- In a bubble blower, this shaft turns a wiper in front of a film ring, from a gear behind the air duct.
- Distances run forward from the blower case's joint.
- Gear: bore 1.44 mm, from -22.3 to -18.2, fitted from behind.
- Rear bearing: plastic, 2.15 mm bore, its rear end at -18.0.
- Film ring: plastic hub with a 2.15 mm bore, from 28.0 to 29.5, slipped on from the front.
- Wiper: bore 1.44 mm and 2.9 mm long, fitted last. It must stay within 0.15 mm of the ring's face without being clamped to it.
- Air passes along the shaft between the bearings; keep it slim.
- Torque: 3 mN m at 133 rpm, and up to about 110 if a finger jams the wiper.
- Constantly wet with soap solution. 100,000 a year.

The wiper's gap is the point of this part, so the shaft itself sets it. A 3 mm collar ends at 27.95, just behind the ring, and a shoulder at 29.55 stops the wiper just before it. Ring and shoulders together allow 1.60 - 1.50 = 0.10 mm of float. A shoulder at 29.6 uses up the whole limit: a ring moulded 0.03 mm thin then lets the wiper stand 0.18 mm off. The shoulder is held at 1.60 ± 0.02 mm from the collar's front face, and the ring's designer is asked to hold its hub at 1.50 ± 0.03 mm. The float is then 0.05 to 0.15 mm, and no adjustment is needed.

The running diameter is 2 mm. Both ends step down to 1.5 mm and are knurled for the pressed gear and wiper. Each bearing bore therefore passes over a smaller, knurled end without scraping. The shoulder at -18.2 stops the gear.

Assembly follows from the collar: the shaft goes in from the front, the gear is pressed on behind, then ring and wiper follow in front.

Stainless 304 stands the solution, and cold heading forms the collar from wire. Heading alone does not hold ± 0.02 mm, so the collar's front face and the shoulder before it are then turned in one chucking.

Running torque is trivial. A jam gives 16 × 110 / (π × 1.5³) = 166 MPa of shear in the thin ends. Whether wire and pressed seats hold that is to be tested.

The model, in CadQuery:

```python
"""Wiper shaft. The knurls on its two 1.5 mm ends, 1.65 mm over their crests, are not drawn."""

import cadquery as cq

CASE_WALL = 1.3
SHAFT_D = 2
SHAFT_POINT = 0.25
DUCT_END = 28
GEAR_FRONT = -18.2
GEAR_FLOOR = -21
RING_FACE = DUCT_END + 1.5
WIPER_SEAT_D = 1.5
# The collar's front face and the shoulder before it stand 1.60 +/- 0.02 apart, round a ring of 1.50 +/- 0.03
WIPER_SHAFT = (GEAR_FLOOR - CASE_WALL, (WIPER_SEAT_D, GEAR_FRONT), (SHAFT_D, DUCT_END - 1), (3, DUCT_END - 0.05), (SHAFT_D, RING_FACE + 0.05), (WIPER_SEAT_D, RING_FACE + 3))


def shaft_profile(start, *steps):
    """Half of a stepped shaft with pointed ends, as radius and height."""
    ends = [start, *(z for _, z in steps)]
    (r0, z0), *middle, (r1, z1) = [(d / 2, z) for (d, _), *both in zip(steps, ends, ends[1:]) for z in both]
    return [(0, z0), (r0 - SHAFT_POINT, z0), (r0, z0 + SHAFT_POINT), *middle, (r1, z1 - SHAFT_POINT), (r1 - SHAFT_POINT, z1), (0, z1)]


result = (
    cq.Workplane("XZ")
    .polyline(shaft_profile(*WIPER_SHAFT))
    .close()
    .revolve(360, (0, 0, 0), (0, 1, 0))
)
```
